Please design the seat between a suspension spring and the guide post above it. A drive unit has four, so we need 1600 a year.

The datum is the post's lower end face, 15.9 mm across, with an M6 thread.
- Spring: 31 mm outside, 17 mm inside, 51 mm free, 272 N/mm. Its foot is 52 mm below the datum, and it needs about 540 N of preload.
- Deck: at full rebound its underside is level with the datum, with a 20 mm hole round the post. The seat must stop against it.
- Bump stop: a steel rim, 13.5 mm inside and 16 mm outside, 19 mm below the datum at rebound. It must meet the seat after 12 mm of travel. A 12 mm polyurethane buffer stands inside the rim and touches 3 mm earlier.

The spring pushes with 2.45 kN at full load and 3.8 kN at the bump stop.

Two heights settle the shape. A 3 mm flange leaves the spring 49 mm, which is 2 mm of preload or 544 N. The bump rim must be met 7 mm below the post, so a nose 4 mm high stands under the flange.

The flange is 31 mm across, as wide as the spring, and overlaps the deck's 20 mm hole to make the rebound stop. The nose is 16 mm across: it centres the spring's 17 mm bore and covers the rim.

At full load the spring bears about 4 mm outside the nose. Taken as a plain strip round the nose, the 3 mm flange sees some 130 MPa, and about 200 MPa at the bump stop. C45 carries that as turned.

The M6 screw is countersunk in the nose. Its head lies level with the face, so the buffer meets it squarely while the steel round it meets the rim.

The part in FreeCAD (millimetres):

```python
"""Spring seat. Also the rebound stop, against the deck. z = 0 is the nose's lower face, Z points up, and the post's end face (the datum) is at z = 7."""

import FreeCAD as App
import Part
from FreeCAD import Vector

CLEAR = {3: 3.4, 4: 4.5, 5: 5.5, 6: 6.6}
SUNK_HEAD = {3: (6.72, 2), 6: (13.44, 4)}  # ISO 10642: head, key
SEAT_D, SEAT_T, SEAT_NOSE_H, GUIDE_D = 31, 3, 4, 16
SEAT_H = SEAT_NOSE_H + SEAT_T
SEAT_SECTION = [(CLEAR[6], 0), (GUIDE_D, 0, 0.3), (GUIDE_D, SEAT_NOSE_H), (SEAT_D, SEAT_NOSE_H, 0.3), (SEAT_D, SEAT_H), (CLEAR[6], SEAT_H)]


def half_section(corners):
    """A face to revolve about Z."""
    ends = [Vector(d / 2, 0, z) for d, z, *_ in corners]
    points = []
    for i, (d, z, *size) in enumerate(corners):
        corner = ends[i]
        if size:
            for neighbour in (ends[i - 1], ends[(i + 1) % len(ends)]):
                points.append(corner + (neighbour - corner).normalize() * size[0])
        else:
            points.append(corner)
    return Part.Face(Part.makePolygon(points + [points[0]]))


def countersunk(d):
    """For an ISO 10642 screw."""
    return Part.makeCone(SUNK_HEAD[d][0] / 2, CLEAR[d] / 2, (SUNK_HEAD[d][0] - CLEAR[d]) / 2)


seat = half_section(SEAT_SECTION).revolve(Vector(0, 0, 0), Vector(0, 0, 1), 360)
seat = seat.cut(countersunk(6))

result = seat
Part.show(result)
```
